Two riders on an open field machine share one set of hand controls, and this housing holds it between their seats on a flat 6 mm steel shelf with a 26 mm cable hole amid four 4.8 mm holes, 228 mm apart lengthwise and 58 mm across, for 4.2 x 25 mm tapping screws. In line from the front it carries a joystick, a keypad of 120 x 56 mm and a start button; joystick and button have 22 mm threaded barrels reaching 40 mm below the panel, the keypad a plain 22 mm one reaching 20 mm below it and two M4 threads 90 mm apart, and the leads need another 18 mm to bend. The seats leave a gap of 94 mm, rain and dirty gloves are normal, riders lean on it, and 40 are made a year.

The seats allow 94 mm, so the housing is 80 mm wide, with 7 mm free on each side. Barrel and bent lead take 58 mm, and a height of 70 mm leaves them clear of the shelf. A length of 250 mm puts joystick and button 88 mm either side of the keypad's centre, which is 28 mm beyond its ends.

Forty a year would never repay a mould, so it is sintered in PA12, which is tough and needs no draft. Walls and top are 3 mm, but only 2.2 mm where the rounded top edge passes the sharp corner inside, and the underside is open so that nuts and plugs can be reached before it is set down.

The top has three 22.5 mm holes and two of 4.5 mm for the keypad's screws. Four 18 mm bosses merge into the corners and take tapping screws from below, in 3.4 mm holes 21 mm deep, so no screw head faces the rain. The top edge is rounded 5 mm for forearms.

The part in FreeCAD (millimetres):

```python
"""Console. From the front: joystick, keypad, start button."""

import FreeCAD as App
import Part
from FreeCAD import Vector

SIDES = (-1, 1)  # the two ways along an axis: rear and front in x, right and left in y
CONSOLE_L = 250
CONSOLE_W = 80
CONSOLE_H = 70
CONSOLE_DEVICE_X = 88
KEYPAD_SCREW_X = 45
CONSOLE_SCREWS = [(a * 114, b * 29) for a in SIDES for b in SIDES]
CLEAR = {3: 3.4, 4: 4.5, 5: 5.5, 6: 6.6, 8: 9, 10: 11, 12: 13.5, 14: 15.5}  # ISO 273 medium


def slab(u0, v0, u1, v1, r, start, end):
    """A box from start to end along z, with its upright edges rounded."""
    box = Part.makeBox(u1 - u0, v1 - v0, end - start, Vector(u0, v0, start))
    upright = [e for e in box.Edges if abs(e.CenterOfMass.z - (start + end) / 2) < 1e-6]
    return box.makeFillet(r, upright)


def rounds(centres, d, start, end):
    return [Part.makeCylinder(d / 2, end - start, Vector(x, y, start)) for x, y in centres]


def holes(shape, centres, d, start=-1200, end=1200):
    return shape.cut(rounds(centres, d, start, end))


long, wide = CONSOLE_L / 2, CONSOLE_W / 2
console = slab(-long, -wide, long, wide, 12, 0, CONSOLE_H)
console = console.makeFillet(5, [e for e in console.Edges if abs(e.CenterOfMass.z - CONSOLE_H) < 1e-6])
console = console.cut(slab(3 - long, 3 - wide, long - 3, wide - 3, 9, 0, CONSOLE_H - 3))
console = console.fuse(rounds(CONSOLE_SCREWS, 18, 0, 24)).removeSplitter()
console = holes(console, CONSOLE_SCREWS, 3.4, 0, 21)
console = holes(console, [(x, 0) for x in (-CONSOLE_DEVICE_X, 0, CONSOLE_DEVICE_X)], 22.5)  # IEC 60947-5-1 panel hole
console = holes(console, [(s * KEYPAD_SCREW_X, 0) for s in SIDES], CLEAR[4])

result = console
Part.show(result)
```
